- The driver looks through this wall at the tunnel face and down at the tracks. It also carries the windscreens, a wiper and a stone guard.
- Origin: lower right corner, from the driver's seat. Width between the side walls: 973 mm.
- The side walls' front edge is upright for 615 mm, then leans back 17° round a 200 mm radius. The roof sheet begins 1,020 mm up the slope.
- A sloping plate cuts off the lower left corner, from 734 mm across at the bottom to the full width 555 mm up.
- Panes are flat, glued on outside, and lap their openings by 18 mm.
- Wiper shaft, 20 mm: 54 across, 540 up the slope, with M6 screws 55 above and below.
- Four guard posts, 40 mm across: at 129 and 544, 55 up; and at 29 and 872, 950 up the slope.
- Stones, water, vibration. Ten a year.

One sheet of 6 mm S355 with a single bend follows the side walls, so there is no seam at the bend. It is cut from plate, bent 17° and welded in.

Flat glass is cheap and easy to replace, so the bend must not run through a pane. I split the view in two. The lower opening ends 505 mm up; the upper one starts 90 mm up the slope. That leaves a band of about 200 mm with the bend in it, wide enough for the laps of both panes.

The upper opening is 710 × 900 mm. Its right border of 109 mm has room for the wiper's 21 mm hole and two 6.6 mm screw holes. Both borders leave steel for the upper guard posts. The lower opening is also up to 710 mm wide, and its left corner is sloped to stay clear of the cut-off corner. All window corners are rounded to 25 mm.

The model, in CadQuery:

```python
"""Cab front, in the machine's frame: x points forward, y to the driver's left and z up.

The brief's origin, the lower right corner, lies at x = 950 (outer face), y = 196, z = 1185."""

import math
import cadquery as cq

CLEAR = {4: 4.5, 6: 6.6, 8: 9, 10: 11, 12: 13.5, 16: 17.5, 20: 22}
CAB_X, CAB_Y, CAB_Z, CAB_WALL = (-500, 950), (190, 1175), (1185, 3020), 6
CAB_KNEE, CAB_LEAN, CAB_BEND, CAB_SEAM = 1800, 17, 200, (1020, 2780)
CAB_CORNER = (290, 930, 1740)  # the lower left corner is cut off between these x, y and z
LOW_WINDOW = [(305, 1350), (870, 1350), (1015, 1630), (1015, 1690), (305, 1690)]
HIGH_WINDOW = [(305, 90), (1015, 90), (1015, 990), (305, 990)]  # up the leaning part
WINDOW_ROUND = 25
SCREEN_WIPER = (250, 540)


def polar(r, angle, about=(0, 0)):
    return about[0] + r * math.cos(math.radians(angle)), about[1] + r * math.sin(math.radians(angle))


# the leaning part of the cab's front
SCREEN = cq.Plane(
    origin=(CAB_X[1], 0, CAB_KNEE),
    xDir=(0, 1, 0),
    normal=(math.cos(math.radians(CAB_LEAN)), 0, math.sin(math.radians(CAB_LEAN))),
)
CAB_IN = (CAB_Y[0] + CAB_WALL, CAB_Y[1] - CAB_WALL)


def corner_cut(z):
    """The corner's edge at a height: its y in the front wall."""
    part = (z - CAB_Z[0]) / (CAB_CORNER[2] - CAB_Z[0])
    return CAB_CORNER[1] + part * (CAB_IN[1] - CAB_CORNER[1])


# bent plate
bend_centre = (CAB_X[1] - CAB_BEND, CAB_KNEE - CAB_BEND * math.tan(math.radians(CAB_LEAN / 2)))
inner_bend = CAB_BEND - CAB_WALL
top = polar(CAB_SEAM[0], 90 + CAB_LEAN, (CAB_X[1], CAB_KNEE))

body = (
    cq.Workplane("XZ", origin=(0, CAB_IN[0], 0))
    .moveTo(CAB_X[1], CAB_Z[0])
    .lineTo(*polar(CAB_BEND, 0, bend_centre))
    .threePointArc(polar(CAB_BEND, CAB_LEAN / 2, bend_centre), polar(CAB_BEND, CAB_LEAN, bend_centre))
    .lineTo(*top)
    .lineTo(*polar(CAB_WALL, 180 + CAB_LEAN, top))
    .lineTo(*polar(inner_bend, CAB_LEAN, bend_centre))
    .threePointArc(polar(inner_bend, CAB_LEAN / 2, bend_centre), polar(inner_bend, 0, bend_centre))
    .lineTo(CAB_X[1] - CAB_WALL, CAB_Z[0])
    .close()
    .extrude(CAB_IN[0] - CAB_IN[1])
)

# lower window and cut-off corner
low_window = cq.Workplane("YZ").polyline(LOW_WINDOW).close().extrude(1000).edges("|X").fillet(WINDOW_ROUND)
corner = (
    cq.Workplane("YZ")
    .polyline([(corner_cut(1100), 1100), (1300, 1100), (corner_cut(1750), 1750)])
    .close()
    .extrude(1000)
)

# upper window and wiper holes, square to the leaning part
screen = cq.Workplane(SCREEN).workplane(offset=-20)
high_window = (
    screen.polyline(HIGH_WINDOW)
    .close()
    .extrude(40)
    .edges(cq.selectors.ParallelDirSelector(SCREEN.zDir))
    .fillet(WINDOW_ROUND)
)
wiper_shaft = screen.pushPoints([SCREEN_WIPER]).circle(21 / 2).extrude(40)
wiper_screws = (
    screen.pushPoints([polar(55, 90, SCREEN_WIPER), polar(55, 270, SCREEN_WIPER)])
    .circle(CLEAR[6] / 2)
    .extrude(40)
)

result = body.cut(low_window).cut(corner).cut(high_window).cut(wiper_shaft).cut(wiper_screws)
```
